This housing holds and shields the camera at the front of a racing quadcopter, and it must take knocks in crashes. Heights are from the deck it stands on, y is from the frame's centre, and the front is negative. It locates on two posts, 5 mm across and 28 mm high, at (±22, -21), and must slide down over them and stay put. Above lies a 2 mm top plate whose front edge has a round bay of 12.3 mm radius about (0, -32.25). A circuit board ends at y = -19, and its wires loop forward to y = -24. The camera is 19 mm square and 9.5 mm deep, with M2 threads in its sides and a 12 mm lens that reaches 9.8 mm ahead of them. Pilots tilt it from 25 to 45 degrees upward. 300 a year.

A closed snout with a sloping window and a hollow inside would need a costly mould for 300 pieces. Sintered PA12 is tough, is nearly as strong across its layers as along them, though it stretches far less before it breaks there, and needs no tool. So the housing is built standing on its floor, with the layers running round the snout and the sleeves, and a knock from ahead pulls mostly along them. The back is open, which lets the powder out and the camera and wires in.

The camera pivots at y = -34, 17.7 mm up. There its body swings between 5.6 and 26.8 mm, below the top plate. The bay is 19.6 mm wide, with two 7 mm pads that close it to 19 mm, so the screws clamp the camera on small faces through 2 mm cheeks. Sintering is true only to about 0.3 mm, so the pads are pared to fit the camera. The window is a 13 x 17.5 mm slot, and a pocket behind its lip frees the lens down to 20 degrees.

The sleeves are 8.5 mm outside and 5.3 mm inside. Three ribs in the top 2.5 mm are to be reamed to 4.95 mm, so that they grip only at the end of the slide. As drawn they miss this: they stand at 4.95 mm already, and sintering can leave them at 5.25 mm, too wide to ream or to grip. They must be drawn at 4.6 mm (GRIP = 0.4), which leaves something to ream even when they come out 0.3 mm wide. The brow fills the plate's bay with 0.3 mm of play.

CAD program (build123d, mm):

```python
"""Nose. z = 0 is the face that stands on the middle plate."""

import math
from build123d import *

POST = (22, 21)  # standoff and outer arm screw
CORNERS = [(1, -1), (-1, -1), (-1, 1), (1, 1)]
PLATE_T, ARM_H, STANDOFF_H = 2, 8.5, 28
GRIP_PAD_T = 2
Z_BOTTOM = GRIP_PAD_T
Z_ARM = Z_BOTTOM + PLATE_T
Z_PAD = Z_ARM + ARM_H
Z_DECK = Z_PAD + PLATE_T
TOP_EAR_R, TOP_WAIST = 3.8, 36
HORN, HORN_R, NOTCH_R = (12, -27), 0.8, 11.5
TAIL_Y, TAIL_R, TAIL_BLEND = 5, 22, 10
STANDOFF_D = 5
SLEEVE_R, SLEEVE_PLAY = 4.25, 0.3
GRIP, RIB_W, RIB_L = 0.05, 1.5, 2.5
NOSE_BACK, NOSE_SHOULDER = -20, -23
NOSE_ROWS = [(0, -36.5, 14), (3, -40.5, 15), (7, -45, 15.5), (11, -48, 16), (15, -49, 16), (19, -47.5, 15.5), (23, -43, 15), (27, -36.5, 15), (30, -31, 20)]
CHEEK_Y, SHOULDER_X, NOSE_FULLNESS = -37, 21, 3
DISH_AT, DISH_HALF, DISH_DEPTH = (-34, 15), (9.5, 13), 2.8  # the soft oval hollow round each camera screw: y and height
PIVOT_Y, PIVOT_Z = -34, 32.2
TILT_RANGE = (20, 50)
WINDOW_TILT, WINDOW_L, WINDOW_W, WINDOW_SHIFT = 48, 17.5, 13, -0.6
CHEEK_WALL, CAMERA_HOLE, CAMERA_RECESS = 2, 2.4, 5.4
BAY_PLAY = 0.3
PIVOT_PAD_D = 7
NOSE_ROOM = [(NOSE_BACK, 2), (-36, 2), (-42.5, 10.5), (-42.5, 15), (-34.5, 26.3), (-31, 27.8), (-29, 27.8), (-25, 26), (NOSE_BACK, 26)]  # y and height over the deck
ROOM_FLARE = [(9.8, -26), (13, NOSE_BACK)]
BROW_X = 18.5  # where the brow ends, beside the top screws
HARNESS_NOTCH = (12, 10)  # in the nose's floor
CAMERA_W = 19
LENS_D, LENS_FACE, LENS_PLAY = 12, 9.8, 0.25


def nest(first, second, radius):
    """The hollow of that radius which touches two lobes (centre, radius), met in this order going anticlockwise."""
    (a, ra), (b, rb) = first, second
    span = math.dist(a, b)
    spread = math.acos(((ra + radius) ** 2 + span**2 - (rb + radius) ** 2) / (2 * (ra + radius) * span))
    way = math.atan2(b[1] - a[1], b[0] - a[0]) - spread
    return (a[0] + (ra + radius) * math.cos(way), a[1] + (ra + radius) * math.sin(way)), -radius


def belt(rounds):
    """The face inside a belt laid anticlockwise round lobes (radius > 0) and hollows (radius < 0)."""
    ways = []
    for (a, ra), (b, rb) in zip(rounds, rounds[1:] + rounds[:1]):
        lean = (rb - ra) / math.dist(a, b)
        ways.append(math.degrees(math.atan2(b[1] - a[1], b[0] - a[0]) - math.asin(round(lean, 12))))
    with BuildSketch(mode=Mode.PRIVATE) as face:
        with BuildLine():
            arcs = []
            for k, (centre, r) in enumerate(rounds):
                turn = math.copysign(1, r)
                arcs.append(CenterArc(centre, abs(r), ways[k - 1] - 90 * turn, turn * (turn * (ways[k] - ways[k - 1]) % 360)))
            for arc, following in zip(arcs, arcs[1:] + arcs[:1]):
                if (arc @ 1 - following @ 0).length > 1e-4:
                    Line(arc @ 1, following @ 0)
        make_face()
    return face.sketch


def corners(x, y):
    return [(sx * x, sy * y) for sx, sy in CORNERS]


def top_plate_outline():
    front_left, front_right, rear_right, rear_left = [(at, TOP_EAR_R) for at in corners(*POST)]
    horn_left, horn_right, tail = (HORN, HORN_R), ((-HORN[0], HORN[1]), HORN_R), ((0, TAIL_Y), TAIL_R)
    return belt([front_left, nest(front_left, rear_left, TOP_WAIST), rear_left, nest(rear_left, tail, TAIL_BLEND), tail,
                 nest(tail, rear_right, TAIL_BLEND), rear_right, nest(rear_right, front_right, TOP_WAIST), front_right,
                 horn_right, nest(horn_right, horn_left, NOTCH_R + HORN_R), horn_left])


def nose_section(height, front, cheek_x):
    """The nose in plan: a full, round snout whose dished cheeks flare back into the shoulders."""
    half = []
    for depth in (0, 0.12, 0.26, 0.42, 0.58, 0.73, 0.86, 0.95, 0.992):
        y = NOSE_SHOULDER + (front - NOSE_SHOULDER) * depth
        cheek = cheek_x + (SHOULDER_X - cheek_x) * max(0, (y - CHEEK_Y) / (NOSE_SHOULDER - CHEEK_Y)) ** 2
        off_middle = math.hypot((y - DISH_AT[0]) / DISH_HALF[0], (height - DISH_AT[1]) / DISH_HALF[1])
        dish = DISH_DEPTH * max(0, 1 - off_middle**3) ** 2
        half.append((cheek * (1 - depth**NOSE_FULLNESS) ** (1 / NOSE_FULLNESS) - dish, y))
    points = [*half, (0, front), *[(-x, y) for x, y in reversed(half)]]
    with BuildSketch(Plane.XY.offset(height), mode=Mode.PRIVATE) as plan:
        with BuildLine():
            Spline(*points)
            Polyline(points[-1], (-SHOULDER_X, NOSE_BACK), (SHOULDER_X, NOSE_BACK), points[0])
        make_face()
    return plan.sketch


def sight(tilt, z):
    """The plane through the camera's pivot (at height z) that looks forward and up; its x runs across, its y up."""
    return Plane((0, PIVOT_Y, z), x_dir=(1, 0, 0), z_dir=(0, -math.cos(math.radians(tilt)), math.sin(math.radians(tilt))))


pivot = PIVOT_Z - Z_DECK
posts = [(s * POST[0], -POST[1]) for s in (1, -1)]
with BuildPart() as nose:
    loft([nose_section(*row) for row in NOSE_ROWS])
    with BuildSketch():
        with Locations(*posts):
            Circle(SLEEVE_R)
    extrude(amount=STANDOFF_H)
    # Seat of the top plate: the nose's brow fills the plate's notch
    with BuildSketch(Plane.XY.offset(STANDOFF_H)):
        add(top_plate_outline())
        offset(amount=SLEEVE_PLAY)
        with Locations(*posts):
            Rectangle(2 * (POST[0] - BROW_X), 2 * POST[1])
    extrude(amount=2 * PLATE_T, mode=Mode.SUBTRACT)
    # Camera bay, open to the rear
    with BuildSketch(Plane.YZ):
        Polygon(*reversed(NOSE_ROOM), align=None)
    extrude(amount=CAMERA_W / 2 + BAY_PLAY, both=True, mode=Mode.SUBTRACT)
    for side in (1, -1):
        with BuildSketch(Plane.YZ.offset(side * CAMERA_W / 2)):
            with Locations((PIVOT_Y, pivot)):
                Circle(PIVOT_PAD_D / 2)
        extrude(amount=side * 2 * BAY_PLAY)
    with BuildSketch(Plane.XY.offset(NOSE_ROOM[0][1])):
        Polygon(*ROOM_FLARE, *[(-x, y) for x, y in reversed(ROOM_FLARE)], align=None)
    extrude(amount=NOSE_ROOM[-1][1] - NOSE_ROOM[0][1], mode=Mode.SUBTRACT)
    with BuildSketch():
        with Locations((0, NOSE_BACK)):
            RectangleRounded(*HARNESS_NOTCH, 2)
    extrude(amount=NOSE_ROOM[0][1], mode=Mode.SUBTRACT)
    # Lens window, and the pocket behind its lip for the lowest tilt
    with BuildSketch(sight(WINDOW_TILT, pivot)):
        with Locations((0, WINDOW_SHIFT)):
            SlotOverall(WINDOW_L, WINDOW_W, rotation=90)
    extrude(amount=2 * LENS_FACE, mode=Mode.SUBTRACT)
    lowest, rim = sight(TILT_RANGE[0], pivot), math.hypot(LENS_FACE, LENS_D / 2) + 2 * LENS_PLAY
    with BuildSketch(Plane(lowest.origin, x_dir=lowest.y_dir, z_dir=-lowest.x_dir)):
        Circle(rim)
        Rectangle(LENS_D / 2 + LENS_PLAY, rim, align=(Align.MIN, Align.MAX), mode=Mode.INTERSECT)
    revolve(axis=Axis(lowest.origin, lowest.z_dir), mode=Mode.SUBTRACT)
    # Camera screws
    with BuildSketch(Plane.YZ):
        with Locations((PIVOT_Y, pivot)):
            Circle(CAMERA_HOLE / 2)
    extrude(amount=SHOULDER_X, both=True, mode=Mode.SUBTRACT)
    for side in (1, -1):
        with BuildSketch(Plane.YZ.offset(side * (CAMERA_W / 2 + CHEEK_WALL))):
            with Locations((PIVOT_Y, pivot)):
                Circle(CAMERA_RECESS / 2)
        extrude(amount=side * CAMERA_W / 2, mode=Mode.SUBTRACT)
    with Locations(*posts):
        Hole((STANDOFF_D + SLEEVE_PLAY) / 2)
    # The ribs are short and lie at the top, so that they bite only on the last of the way down
    with BuildSketch(Plane.XY.offset(STANDOFF_H)):
        with Locations(*posts):
            with PolarLocations(STANDOFF_D / 2, 3, 90):
                Rectangle(1, RIB_W)
            Circle((STANDOFF_D - GRIP) / 2, mode=Mode.SUBTRACT)
    extrude(amount=-RIB_L)

result = nose.part
```
